We need the deck between a servo's motor and its gears, 50,000 a year. Zero is the middle of the servo's underside, x toward the lead.

It rests at z 22.6 in a 38.4 × 18.4 mm recess; the cover presses on it at z 24.6. Below, at x −9.8, is the motor: pilot 5 × 0.8 mm, M1.6 threads at y ±5.5, pinion 3.5 mm across up to z 26.2. That pinion drives a 15.65 mm wheel at x −0.8, z 24.8 to 26.0.

Bushes 4.5 × 2 mm stand at x −0.8, z 22.6, and directly over the motor pinion at z 27.9. A bell of 7.6 mm bore turns round the latter's support above z 26.4.

At x 9.9 it carries a bearing's 6 mm bore, z 26.4 to 29.9, with up to 550 N. A potentiometer mounts below at z 20.2: pilot 4.6 × 2 mm, screws at y ±6.7, its 2.5 mm shaft rising through the bearing. Screws pass at (±17.6, ±7.6) and (3.4, ±7.9).

One moulding puts motor, pins, bearing and potentiometer in line without adjustment. PA6-GF30 gives the stiffness.

The bush above the motor pinion stands on a 6.8 mm tower. Its bore, 4.2 mm at the foot and drafted, clears the pinion by at least 0.3 mm, and a window in its side lets the wheel reach the teeth. A blade of the mould's core forms both from below, so no slide is needed. The bell keeps about 0.4 mm from the tower.

The bearing slips onto a 5.99 mm spigot, bored 2.7 mm for the shaft. At 550 N its root bends with 550 × 1.75 / 18.9 = 51 MPa. Two ribs above the plate and one below carry that moment toward the side walls. The spigot's foot is cut away for the wheel, and the cut runs on up the spigot as a flat, so that no undercut holds the mould.

The plate is 2 mm thick, notched at the corners for the screws. The gate lies in a pocket 0.5 mm deep in the end face, so its stub can't push the deck sideways.

The model, in CadQuery:

```python
"""Gear deck."""

import math
import cadquery as cq

LENGTH = 40
WIDTH = 20
CASE_TOP = 23.8
DRAFT = 0.7
RIM = 0.8
REBATE = 1.2
SLIP = 0.05  # a side, for a moulding in its rebate
OUTPUT_X = 9.9
CENTRE_X = OUTPUT_X - 10.7
MOTOR_X = CENTRE_X - 9
TOP_SCREW_X = 3.4
TOP_SCREW_Y = 7.9
TOP_SCREW_HOLE = 1.9
HUB_D = 7
LEAD_IN, INSIDE_R = 0.3, 0.3
CASE_SCREW_X = 17.6
CASE_SCREW_Y = 7.6
MOTOR_SCREW_Y, POT_SCREW_Y, POT_PILOT_D = 5.5, 6.7, 1.3
WHEEL_1 = dict(module=0.3, teeth=51, shift=-0.4, tip=15.65)
PRESS = 0.03
CLOSE_FIT = 0.01
BREAK = 0.1
DECK_Z, DECK_T = CASE_TOP - REBATE, 2
DECK_TOP = DECK_Z + DECK_T
DECK_L, DECK_W = LENGTH - 2 * (RIM + SLIP), WIDTH - 2 * (RIM + SLIP)
DECK_NOTCH, RECESS, WHEEL_CLEAR = 2.4, 0.25, 0.25
DECK_GATE_W = 4
GATE_DEPTH = 0.5
END_PLAY = 0.1
FACE_GAP = 0.4
PROUD = 0.1  # a stub stands out of its wheel, and bears the thrust
BUSH_D = 4.5
BUSH_L = DECK_T
BUSH_OUT = 0.1
WHEEL_1_T = 1.2
GEAR_1_Z = DECK_TOP + END_PLAY
WHEEL_2_Z = GEAR_1_Z + PROUD + WHEEL_1_T + FACE_GAP
TOWER_D, TOWER_BORE, TOWER_ROOF_Z, TOWER_BUSH_Z, TOWER_WINDOW_X = 6.8, 4.2, 26.5, 27.9, 0.9
TOWER_Z = TOWER_BUSH_Z + BUSH_L - BUSH_OUT
PEDESTAL_D, DECK_RIB_W, DECK_RIB_X, DECK_RIB_END = 10, 1.6, 1.8, 8.5
POT_SEAT_D, POT_BOSS_D, POT_DROP = 9, 3.4, 2.4
BEARING, RING_T = (6, 13, 3.5), 0.9  # 686, open
LOWER_BEARING_Z = WHEEL_2_Z
JOURNAL_D = BEARING[0] - CLOSE_FIT
MOTOR_PILOT_D = 5
MOTOR_PILOT_H = 0.8
POT_PILOT_DIA = 4.6
POT_PILOT_H = 2
POT_SHAFT_D = 2.5
POT_Z = DECK_Z - POT_DROP
LEAN = math.tan(math.radians(DRAFT))
CORNERS = [(sx * CASE_SCREW_X, sy * CASE_SCREW_Y) for sx in (-1, 1) for sy in (-1, 1)]
TOP_SCREWS = [(TOP_SCREW_X, sy * TOP_SCREW_Y) for sy in (-1, 1)]
MOTOR_SCREWS = [(MOTOR_X, sy * MOTOR_SCREW_Y) for sy in (-1, 1)]
POT_SCREWS = [(OUTPUT_X, sy * POT_SCREW_Y) for sy in (-1, 1)]


def level(z, x=0):
    return cq.Workplane("XY", origin=(x, 0, z))


def section(points, x=0):
    """Half section (radius, z), revolved about the upright axis at x."""
    return cq.Workplane("XZ", origin=(x, 0, 0)).polyline(points).close().revolve(360, (0, 0), (0, 1))


def tapered(d, z0, z1):
    """Half section of a drafted boss or hole, d across at z0 and narrower at z1."""
    return [(0, z0), (d / 2, z0), (d / 2 - abs(z1 - z0) * LEAN, z1), (0, z1)]


def bush_seat(floor, mouth):
    """Half section of a bush's pocket with its lead-in."""
    r = (BUSH_D - PRESS) / 2
    return [(0, floor), (r, floor), (r, mouth + math.copysign(2 * BREAK, floor - mouth)), (r + 2 * BREAK, mouth), (0, mouth)]


def deck_window():
    """Plan of the core that reaches up under the tower's roof, and opens it toward gear 1."""
    outer_r, bore_r = TOWER_D / 2 + BREAK, TOWER_BORE / 2
    outer_y = math.sqrt(outer_r**2 - TOWER_WINDOW_X**2)
    bore_y = math.sqrt(bore_r**2 - TOWER_WINDOW_X**2)
    return (
        level(DECK_Z, MOTOR_X)
        .moveTo(TOWER_WINDOW_X, -outer_y)
        .threePointArc((outer_r, 0), (TOWER_WINDOW_X, outer_y))
        .lineTo(TOWER_WINDOW_X, bore_y)
        .threePointArc((-bore_r, 0), (TOWER_WINDOW_X, -bore_y))
        .close()
    )


spigot_r, spigot_top, shaft_r = JOURNAL_D / 2, LOWER_BEARING_Z + BEARING[2] - BREAK, POT_SHAFT_D / 2 + BREAK
room_r = WHEEL_1["tip"] / 2 + WHEEL_CLEAR
rib_top, pilot_r, pilot_top = LOWER_BEARING_Z - LEAD_IN, (POT_PILOT_DIA + CLOSE_FIT) / 2, POT_Z + POT_PILOT_H + 2 * BREAK

notches = (
    level(DECK_Z)
    .pushPoints([(math.copysign(CASE_SCREW_X + DECK_NOTCH / 2, x), math.copysign(CASE_SCREW_Y + DECK_NOTCH / 2, y)) for x, y in CORNERS])
    .rect(2 * DECK_NOTCH, 2 * DECK_NOTCH)
    .extrude(DECK_T)
    .edges("|Z")
    .fillet(DECK_NOTCH / 2)
)
screw_slots = (
    level(DECK_Z)
    .pushPoints([(x, y + math.copysign(1, y)) for x, y in TOP_SCREWS])
    .slot2D(2 + TOP_SCREW_HOLE, TOP_SCREW_HOLE, 90)
    .extrude(DECK_T)
)
gate = level(DECK_Z, DECK_L / 2).rect(2 * GATE_DEPTH, DECK_GATE_W).extrude(DECK_T).edges("|Z").fillet(INSIDE_R)
deck = (
    level(DECK_Z)
    .rect(DECK_L, DECK_W)
    .extrude(DECK_T)
    .cut(notches)
    .cut(screw_slots)
    .faces("<Z")
    .edges("%LINE")
    .filter(lambda e: e.Length() > DECK_NOTCH)
    .chamfer(2 * BREAK)
    .cut(gate)
)

# Two ribs above the plate and one below it carry the spigot's moment to the side walls
deck = (
    deck.union(level(DECK_TOP, OUTPUT_X).circle(PEDESTAL_D / 2).extrude(rib_top - DECK_TOP))
    .union(
        level(DECK_TOP, OUTPUT_X)
        .rarray(2 * DECK_RIB_X, 1, 2, 1)
        .slot2D(2 * DECK_RIB_END, DECK_RIB_W, 90)
        .extrude(rib_top - DECK_TOP)
    )
    .union(level(POT_Z, OUTPUT_X).circle(POT_SEAT_D / 2).extrude(POT_DROP))
    .union(level(POT_Z, OUTPUT_X).rect(DECK_RIB_W, 2 * POT_SCREW_Y).extrude(POT_DROP))
    .union(level(POT_Z).pushPoints(POT_SCREWS).circle(POT_BOSS_D / 2).extrude(POT_DROP))
)
deck = deck.union(
    section([(0, rib_top), (spigot_r + RING_T + LEAD_IN, rib_top), (spigot_r + RING_T, LOWER_BEARING_Z), (spigot_r, LOWER_BEARING_Z), (spigot_r, spigot_top - LEAD_IN),
             (spigot_r - LEAD_IN, spigot_top), (0, spigot_top)], OUTPUT_X)
)

# The first wheel's room, and its way in from the side
deck = deck.cut(level(DECK_TOP - RECESS, CENTRE_X).circle(room_r).extrude(RECESS))
deck = deck.cut(level(DECK_TOP, CENTRE_X).rect(2 * room_r, WIDTH).extrude(spigot_top - DECK_TOP))

deck = deck.union(section(tapered(TOWER_D, DECK_TOP - RECESS, TOWER_Z), MOTOR_X))
deck = deck.union(section(tapered(HUB_D, DECK_TOP - RECESS, DECK_TOP - BUSH_OUT), CENTRE_X))
deck = deck.cut(
    section([(0, POT_Z), (pilot_r + 2 * BREAK, POT_Z), (pilot_r, POT_Z + 2 * BREAK), (pilot_r, pilot_top), (shaft_r + BREAK, pilot_top + LEAD_IN), (shaft_r, spigot_top), (0, spigot_top)],
            OUTPUT_X)
)
for x, floor, mouth in ((CENTRE_X, DECK_Z, DECK_TOP - BUSH_OUT), (MOTOR_X, TOWER_BUSH_Z, TOWER_Z)):
    deck = deck.cut(section(bush_seat(floor, mouth), x))
deck = deck.cut(deck_window().extrude(TOWER_ROOF_Z - DECK_Z, taper=DRAFT))
deck = deck.cut(level(DECK_Z, MOTOR_X).circle((MOTOR_PILOT_D + CLOSE_FIT) / 2).extrude(MOTOR_PILOT_H + 2 * BREAK))
deck = deck.cut(level(0).pushPoints(MOTOR_SCREWS).circle(TOP_SCREW_HOLE / 2).extrude(TOWER_Z))
deck = deck.cut(level(0).pushPoints(POT_SCREWS).circle(POT_PILOT_D / 2).extrude(TOWER_Z))

result = deck
```
